Under the camera mast of a tracked robot, this part joins the mast's wall to the deck with M6 screws at x -102 and 80, y ±94 mm, measured from the mast's datum with x forward. The wall is a channel with its outside at x -113 to 90 and y ±83, its front corners cut off at 45° by 37 mm; inside it a lifting actuator stands on four M6 screws at x -31 and 1, y ±16, and can push down with 1.1 kN, while three cable sockets with M16 threads come through at (-74, -54), (-44, -46) and (-62, 48). Below, the deck is open from x -90 to 20 and y ±70. The worst jolt tips the mast with 600 N m, in spray, and 100 are needed each year.

The mast tips about its foot, and the screws stand outside the wall, so the plate bends between them. The rows are closest fore and aft, with 182 mm between them, so 600 N m pulls each of two screws with 1.65 kN. At the rear screws the lever to the wall is 11 mm. Over about 40 mm of width, a 4 mm plate sees 1,650 × 11 / 107 = 170 MPa. S235 bears that; at 3 mm it would be 300 and too much.

At the front screws the wall's cut-off corner stands 27 mm away. Even over all 52 mm of that slanting wall, 4 mm sees 1,650 × 27 / 139 = 320 MPa, and S235 yields at 235. So the plate is 6 mm thick, which brings this down to 1,650 × 27 / 312 = 143 MPa. The deck screws are to be M6 x 16, 2 mm longer than a 4 mm plate would need, and the wall and its actuator stand 2 mm higher together.

Over the deck's opening the actuator's 1.1 kN gives roughly 1,100 / 6² = 31 MPa; 4 mm would be enough there, at 69.

It stays a flat laser-cut plate, 246 x 212 mm, which is welded to the wall. That leaves a margin of 12 mm or more outside the screws' centres. The front corners are chamfered by 24 mm. Eight holes of 6.6 mm take the screws, and three of 16.5 mm the sockets. The sockets lie over the opening, so that their cables and nuts can be reached from below.

CAD program (FreeCAD, mm):

```python
"""Mast foot."""

import FreeCAD as App
import Part
from FreeCAD import Vector

PLUG_D = 16
FOOT_T, FOOT_SCREWS = 6, [(x, y) for x in (-102, 80) for y in (-94, 94)]  # 4 thick would yield between the front screws and the wall's cut-off corners
ROD_X = -15
MAST_PLUGS = {"Head": (-74, -54), "Head video": (-44, -46), "Lift": (-62, 48)}
LIFT_FEET = [(ROD_X + x, y) for x in (-16, 16) for y in (-16, 16)]
CLEAR = {3: 3.4, 4: 4.5, 5: 5.5, 6: 6.6, 8: 9, 10: 11, 12: 13.5, 16: 18}


def holes(d, places):
    """Cylinders for round holes through the foot."""
    return [Part.makeCylinder(d / 2, FOOT_T + 2, Vector(x, y, -1)) for x, y in places]


corners = [(-128, -106), (118 - 24, -106), (118, -106 + 24), (118, 106 - 24), (118 - 24, 106), (-128, 106)]
outline = Part.makePolygon([Vector(x, y, 0) for x, y in corners + corners[:1]])
foot = Part.Face(outline).extrude(Vector(0, 0, FOOT_T))

# upright edges at x = -128
rounded = [e for e in foot.Edges if e.BoundBox.XMax < -127 and abs(e.CenterOfMass.z - FOOT_T / 2) < 0.01]
foot = foot.makeFillet(8, rounded)

foot = foot.cut(holes(CLEAR[6], FOOT_SCREWS + LIFT_FEET) + holes(PLUG_D + 0.5, MAST_PLUGS.values()))

result = foot
Part.show(result)
```
